The knob of a safe turns a shaft through the steel door and needs a bearing there. Depths are measured from the door's back face, into the safe.

- Door: 4 mm thick, with a 14.2 mm hole. Door and bearing are coated together.
- Shaft: 9.9 mm journal. Its 12 mm collar sits outside, with its inner face 0.5 mm in front of the door. A crank with a 24 mm hub is clamped at depth 11.4.
- End play: 0.3 to 0.5 mm.
- The crank drives a slide at depth 27.8, where the shaft may stray 0.3 mm at most from its axis.
- A rivet head on the crank sweeps past 10.5 mm from the axis.
- Loads: 200 N outward pull on the shaft, and 160 N sideways at the slide.
- Number: 20,000 a year.

A plain hole in the 4 mm door would let the shaft stray by about 0.7 mm at the slide. A bearing 15.5 mm long with a 10 mm bore cuts that to 0.16 mm: 0.1 × 32.3 / 15.5, less half the play.

The length also sets the end play. Collar and crank are 15.9 mm apart, which leaves 0.4 mm. The outer end stands 0.5 mm proud of the door, so the collar rubs on the bush and not on paint.

A 14 mm neck fills the door's hole, and an 18 mm body rests against the back. A pull on the knob presses this shoulder onto the door and doesn't rely on the weld. At 9 mm radius the body also clears the passing rivet head by 1.5 mm.

The piece is cold headed and pierced in C10C steel, then welded in. Welding pulls the bore, so it is reamed afterwards. Bore and ends are masked from the coat.

CAD program (FreeCAD, mm):

```python
"""Knob bush."""

import FreeCAD as App
import Part
from FreeCAD import Vector

DOOR_T = 4
BUSH_D = 18
BUSH_L = 11
BUSH_NECK = 14
BUSH_PROUD = 0.5
SHAFT_HOLE = 10
BUSH_FACE = -DOOR_T - BUSH_PROUD

base = Vector(0, 0, BUSH_FACE)
head = Part.makeCylinder(BUSH_D / 2, BUSH_L)
neck = Part.makeCylinder(BUSH_NECK / 2, BUSH_L - BUSH_FACE, base)
bore = Part.makeCylinder(SHAFT_HOLE / 2, BUSH_L - BUSH_FACE, base)

result = head.fuse(neck).cut(bore).removeSplitter()
Part.show(result)
```
